- Closes the back of a power distribution box. It comes off to reach the transformer and earth bar.
- Positions are from centreline and floor. The panel seats on frame flanges in one plane; the box runs from 20 to 536 mm height.
- M3 nuts in the flanges: at ±255 mm, heights 59, 125, 224, 323, 422 and 511; at ±50, ±150 and ±230 mm, height 527; at ±50 and ±150 mm, height 59. They lie across bends.
- Side walls: outer faces at ±264.5 mm, rear corners rounded. Base flanges cover them outside up to 70 mm.
- The tool's bracket bolts through the panel into M4 nuts in the base, at ±62 and ±186 mm, height 30. Pushing the box can press it there with 120 N.
- Mains behind, none on the panel. IP20, under 0.1 ohm to earth.
- Clean room, alcohol wiping, no flaking.
- 60 a year, without dedicated press tools.

The panel has to close the back, conduct to earth and come off again. The 120 N at the bracket only squeezes the sheet against the base flange behind it.

- **1.52 mm DC01 steel, turret punched, bent and nickel plated.** It needs round holes in two sizes and two straight bends, so standard tools do for 60 a year. Paint could chip, and would insulate the seats. Plated steel under 22 screws bonds the panel without an earth wire.
- **Holes of 4.5 mm for M3 and 5.5 mm for M4.** They leave 0.75 mm all round, because the nut patterns lie across bends.
- **Side lips, 11 mm deep.** They cover the grooves that the walls' rounded corners would leave open. With 0.5 mm of play a side, they also bring the holes over their nuts.
- **Lips start at 73 mm height.** Lower down they would hit the base flanges, which end at 70 mm. A 2 mm relief frees each bend there.

The part in CadQuery (millimetres):

```python
"""Rear panel. The origin is the middle of its outer face, 278 mm above the floor; y points up, and z into the box."""

import cadquery as cq

T = 1.52                                # 16 gauge sheet
WIDTH, HEIGHT = 529, 516                # over the walls, without the feet
FOOT_H = 20
TOP = FOOT_H + HEIGHT
SIDE = WIDTH / 2
RELIEF, PAST_BEND = 2, 1                # width of a bend relief, and its reach past the bend
LIP, LIP_PLAY, LIP_FOOT = 11, 0.5, 73   # depth of the side lips, their play to the walls, and the height where they start
EDGE_X = 255
COLUMN_ZS = [59, 125, 224, 323, 422, 511]
SILL_XS = [-150, -50, 50, 150]
HEAD_XS, HEAD_Z = [-230, *SILL_XS, 230], TOP - 9
ANCHOR_XS, ANCHOR_Z = [-186, -62, 62, 186], 30
CLEARANCE = {3: 4.5, 4: 5.5}            # roomy: the patterns lie across bends

MIDDLE_Z = TOP - HEIGHT / 2             # height of the panel's middle in the product
SCREWS = [
    *[(x, HEAD_Z - MIDDLE_Z) for x in HEAD_XS],
    *[(x, COLUMN_ZS[0] - MIDDLE_Z) for x in SILL_XS],
    *[(s * EDGE_X, z - MIDDLE_Z) for s in (-1, 1) for z in COLUMN_ZS],
]
ANCHORS = [(x, ANCHOR_Z - MIDDLE_Z) for x in ANCHOR_XS]   # M4, for the tool frame's anchor bracket

# The side lips, each turned up from a relief at its lower end to the panel's top edge
lip_x, lip_y = SIDE + LIP_PLAY + T, (LIP_FOOT - FOOT_H) / 2
length = TOP - LIP_FOOT
root = 2 * T + PAST_BEND

reliefs = (
    cq.Workplane("XY")
    .pushPoints([(-lip_x, lip_y), (lip_x, lip_y)])
    .rect(2 * root, length + 2 * RELIEF)
    .extrude(T)
)

lips = (
    cq.Workplane("XZ", origin=(0, lip_y, 0))
    .moveTo(lip_x - root, 0)
    .lineTo(lip_x - 2 * T, 0)
    .tangentArcPoint((lip_x, 2 * T), relative=False)
    .lineTo(lip_x, LIP)
    .lineTo(lip_x - T, LIP)
    .lineTo(lip_x - T, 2 * T)
    .tangentArcPoint((lip_x - 2 * T, T), relative=False)
    .lineTo(lip_x - root, T)
    .close()
    .extrude(length / 2, both=True)
    .mirror("YZ", union=True)
)

panel = (
    cq.Workplane("XY")
    .box(WIDTH, HEIGHT, T, centered=(True, True, False))
    .cut(reliefs)
    .union(lips)
)

# Clearance holes for the screws that hold the panel
for size, points in ((3, SCREWS), (4, ANCHORS)):
    holes = cq.Workplane("XY").pushPoints(points).circle(CLEARANCE[size] / 2).extrude(T)
    panel = panel.cut(holes)

result = panel
```
